At one end of a robot's levelling rod, an eye has to swing on a 10 mm bolt with two bearings of 10 × 19 × 5 mm, side by side, and pass on 700 N in both directions. From the pivot as datum, half of the eyes enter a fork 16 mm wide whose floor is 13 mm away, and each takes a left-hand M10 × 1.25 stud whose tip stands at 19.5 mm and moves 2 mm either way, locked by a nut of 16 mm across flats that seats at 34 mm. A spacer with a 14.4 mm body and a 16.4 mm rim, 0.9 mm thick, must stay captive on one side of the bearings; make 160 a year, for a dusty hall without greasing.

The fork fixes the outside: 15 mm wide for 0.5 mm of air on each side, and a 12 mm eye radius for 1 mm over the floor. That leaves 2 mm of wall outside the bearings' ring groove, so I mill the eye from 7075. Even counted at the groove over the full width, the section is 4 × 15 = 60 mm², or 12 MPa.

One bore takes both bearings between a lip and a spiral ring. The lip's 17 mm recess and 15 mm hole trap the spacer's rim and let its body through.

The left-hand thread is 18.5 mm deep, so the stud can go in by its 2 mm and still stay clear of the tap's lead. The core hole ends 3 mm from the ring groove.

The shank is as thick as the eye at its neck and flares to 17 mm at the end, which gives the lock nut its seat.

CAD program (build123d, mm):

```python
"""LH rod end. The rod end with a left-hand thread."""

from math import hypot
from build123d import *

PITCH = {5: 0.8, 6: 1, 8: 1.25, 10: 1.5, 12: 1.75, 16: 2}
CORE = {5: 4.2, 6: 5, 8: 6.8, 10: 8.5, 12: 10.2, 16: 14}
RUN_OUT = 2  # pitches of core hole under a blind thread
LEAD = 0.5  # lead-in chamfer
ROD_BEARING, ROD_CLIP, ROD_LIP = (10, 19, 5, 12.9), (20, 16.2, 1, 1.1), (17, 1.5, 15)  # 6800
EYE_R = 12
EYE_W = 15
PAIR = ROD_BEARING[2]  # half the width of a pair of bearings
ROD_END_L = 34
ROD_END_NECK = 21
ROD_END_H = 17
ROD_STUD = 10
ROD_FINE = 1.25
STUD_DEEP = 14.5
STUD_TRAVEL = 2
TAP_LEAD = 2
ROD_END_THREAD = STUD_DEEP + STUD_TRAVEL + TAP_LEAD
BOTTOM = (Align.CENTER, Align.CENTER, Align.MIN)


def facing(origin, normal, x_dir=(1, 0, 0)):
    return Plane(origin, x_dir, normal)


def top(z):
    return facing((0, 0, z), (0, 0, 1))


def tapped(size, depth, pitch=None):
    """A blind thread with its core hole."""
    core = round(size - pitch, 1) if pitch else CORE[size]
    CounterBoreHole(core / 2, size / 2, depth, depth + RUN_OUT * (pitch or PITCH[size]))


def seat(diameter, depth):
    """A fitting bore with its lead-in."""
    Hole(diameter / 2, depth)
    Cone(diameter / 2, diameter / 2 + LEAD, LEAD, align=(Align.CENTER, Align.CENTER, Align.MAX), mode=Mode.SUBTRACT)


def rounded(corners, sx=1, sy=1):
    """A polygon through corners (x, y, radius)."""
    with BuildSketch() as shape:
        with BuildLine():
            Polyline([(sx * x, sy * y) for x, y, _ in corners], close=True)
        make_face()
        for x, y, radius in corners:
            if radius:
                fillet(shape.vertices().sort_by_distance((sx * x, sy * y, 0))[0], radius)
    return shape.sketch


def bearing_bore(face, bearing, clip, lip):
    """A bore along z for a pair of bearings that lie between a lip and a circlip."""
    with Locations(top(face)):
        seat(bearing[1], face + PAIR)
        CounterBoreHole(lip[2] / 2, lip[0] / 2, face + PAIR + lip[1])
    with Locations(top(PAIR)):
        Cylinder(clip[0] / 2, clip[3], align=BOTTOM, mode=Mode.SUBTRACT)


def eye_outline(radius, length, height):
    """A round eye on a straight shank."""
    with BuildSketch() as shape:
        Circle(radius)
        Rectangle(length, height, align=(Align.MIN, Align.CENTER))
        if height < 2 * radius:
            fillet([v for v in shape.vertices() if abs(hypot(v.X, v.Y) - radius) < 0.01 and abs(abs(v.Y) - height / 2) < 0.01], radius)
    return shape.sketch


def rod_end_outline():
    """The shank flares from its neck to the lock nut's seat."""
    flank = [(ROD_END_NECK, EYE_W / 2, 20), (ROD_END_L - 3, ROD_END_H / 2, 5), (ROD_END_L, ROD_END_H / 2, 0)]
    with BuildSketch() as shape:
        add(eye_outline(EYE_R, ROD_END_L, EYE_W))
        add(rounded([(0, EYE_W / 2, 0), *flank, *[(x, -y, r) for x, y, r in reversed(flank)], (0, -EYE_W / 2, 0)][::-1]))
    return shape.sketch


with BuildPart() as part:
    extrude(rod_end_outline(), EYE_W / 2, both=True)
    bearing_bore(EYE_W / 2, ROD_BEARING, ROD_CLIP, ROD_LIP)
    with Locations(Plane.YZ.offset(ROD_END_L)):
        tapped(ROD_STUD, ROD_END_THREAD, ROD_FINE)

result = part.part
```
